Requirements for the small gear on a steering motor, 240 a year:

- It drives a hardened gear of 80 teeth, module 1.25, 13 mm wide, whose axis is 62.5 mm away. Heights are from that gear's lower face.
- The motor's shaft comes down from above: 12 mm across, with a collar at 14 and its end at -0.5. Its 4 mm key reaches 7.6 mm from the axis.
- An end washer and an M4 screw must clamp the pinion against the collar.
- The motor is lifted out with the pinion on it, through a 30 mm hole.
- Peak torque at the pinion is 13.8 Nm, reversing.
- It runs in grease, in a closed case.

The centre distance leaves 20 teeth. They measure 27.5 mm over the tips, so the pinion passes the 30 mm hole with the motor.

At 13.8 Nm the teeth push with 1,100 N, and the contact pressure is about 980 MPa. Each pinion tooth also meets the gear four times as often as a gear tooth meets the pinion. So it is hobbed from 16MnCr5 and case-hardened, and its bore is then ground.

I make it 15 mm long. It overlaps the gear by 1 mm at each face, so a small error in height costs no tooth width. It also ends 0.5 mm beyond the shaft, so the washer presses on the pinion and not on the shaft's end.

The keyway is a tight fit on the motor's key, because the torque reverses. The M4 screw clamps with about 4 kN, and its friction on the collar holds only about 4 Nm of the 13.8. In a free-fit keyway of 4.08 mm the pinion would knock through 0.08 to 0.11 mm of play at each harder reversal, and wear key and keyway. So the keyway is 4 P9, which is 3.958 to 3.988 mm, measured after hardening; the model has 3.97.

The motor's key is 3.970 to 4.000 mm wide, so it can come out anywhere from 0.018 mm loose to 0.042 mm tight. A loose key is changed for a wider one, and a very tight one is eased with a stone. The pinion is then drawn on with a nut on a long M4 stud in the shaft's end, not hammered, which spares the gearhead's bearings. The stud then makes way for the screw.

The keyway lies under a tooth, and 2.9 mm of steel is left between its corners and the root circle.

CAD program (build123d, mm):

```python
"""Steering pinion. The lower face of the gear that it drives lies at Z = 333."""

import math
from build123d import *

UP = (0, 0, 1)
ON_FACE = (Align.CENTER, Align.CENTER, Align.MIN)
STEER_MODULE = 1.25
PINION_TEETH = 20
BACKLASH = 0.06
GEAR_Z = (333, 346)
PINION_TIP = STEER_MODULE * (PINION_TEETH + 2)
MOTOR_SHAFT, MOTOR_KEY, PINION_Z = 12, (4, 7.8), (GEAR_Z[0] - 1, GEAR_Z[1] + 1)  # DIN 6885 4 x 4
PINION_KEYWAY = MOTOR_KEY[0] - 0.03  # the tight fit of DIN 6885 (P9) for the motor's h9 key, as the torque reverses
PINION_OUTSIDE = [(PINION_TIP, PINION_Z[0], 0.3), (PINION_TIP, PINION_Z[1], 0.3)]
PINION_INSIDE = [(MOTOR_SHAFT + 0.02, PINION_Z[0], 0.3), (MOTOR_SHAFT + 0.02, PINION_Z[1], 0.3)]


def chamfered(outside, inside=()):
    """The closed half section (radius, z) of a turned piece, with its chamfers drawn out."""
    back = [*reversed(inside)] if inside else []
    if not inside or inside[-1][1] < outside[-1][1]:
        back = [(0, outside[-1][1]), (0, inside[-1][1] if inside else outside[0][1]), *back]
    corners = [(Vector(p[0] / 2, p[1]), p[2] if len(p) > 2 else 0) for p in (*outside, *back)]
    points = []
    for k, (corner, size) in enumerate(corners):
        neighbours = corners[k - 1][0], corners[(k + 1) % len(corners)][0]
        points += [corner + (other - corner).normalized() * size for other in neighbours] if size else [corner]
    return [(p.X, p.Y) for p in points]


def turned(outside, inside=(), mode=Mode.ADD):
    """Revolves a half section about Z."""
    with BuildSketch(Plane.XZ) as section:
        Polygon(*chamfered(outside, inside), align=None)
    revolve(section.sketch, Axis.Z, mode=mode)


def tooth_points(module, count, backlash, addendum=1, dedendum=1.25):
    """For each tooth of a 20 degree involute gear, the first on +X: root, three points up the flank, and the same down the other."""
    pitch, angle = module * count / 2, math.radians(20)
    base, tip, root = pitch * math.cos(angle), pitch + addendum * module, pitch - dedendum * module

    def half(r):
        roll = math.acos(min(base / r, 1))
        return (math.pi / 2 - backlash / module) / count + math.tan(angle) - angle - math.tan(roll) + roll

    start = max(base, root + 0.3 * module)
    flank = [(root, half(start) + 0.15 * module / root), *((r, half(r)) for r in (start, (start + tip) / 2, tip))]
    tooth = [*((r, -a) for r, a in flank), *reversed(flank)]
    return [[(r * math.cos(a + 2 * math.pi * k / count), r * math.sin(a + 2 * math.pi * k / count)) for r, a in tooth] for k in range(count)]


def gear_outline(*sizes):
    teeth, edges = tooth_points(*sizes), []
    for tooth, following in zip(teeth, [*teeth[1:], teeth[0]]):
        edges += [Edge.make_line(*tooth[:2]), Edge.make_three_point_arc(*tooth[1:4]), Edge.make_line(*tooth[3:5]),
                  Edge.make_three_point_arc(*tooth[4:7]), Edge.make_line(*tooth[6:]), Edge.make_line(tooth[7], following[0])]
    return Face(Wire(edges))


def hobbed(module, count, z0, z1):
    """Cuts the tooth gaps into a blank."""
    gaps = Face(Wire.make_circle(module * (count + 6) / 2), [gear_outline(module, count, BACKLASH, 1.1).outer_wire()])
    extrude(Plane.XY.offset(z0) * gaps, z1 - z0, dir=UP, mode=Mode.SUBTRACT)


def keyway(width, reach, z0, z1):
    """From the axis toward +X, or toward -X if the reach is negative."""
    with Locations((reach / 2, 0, z0)):
        Box(abs(reach), width, z1 - z0, align=ON_FACE, mode=Mode.SUBTRACT)


with BuildPart() as pinion:
    turned(PINION_OUTSIDE, PINION_INSIDE)
    hobbed(STEER_MODULE, PINION_TEETH, *PINION_Z)
    keyway(PINION_KEYWAY, MOTOR_KEY[1], *PINION_Z)

result = pinion.part
```
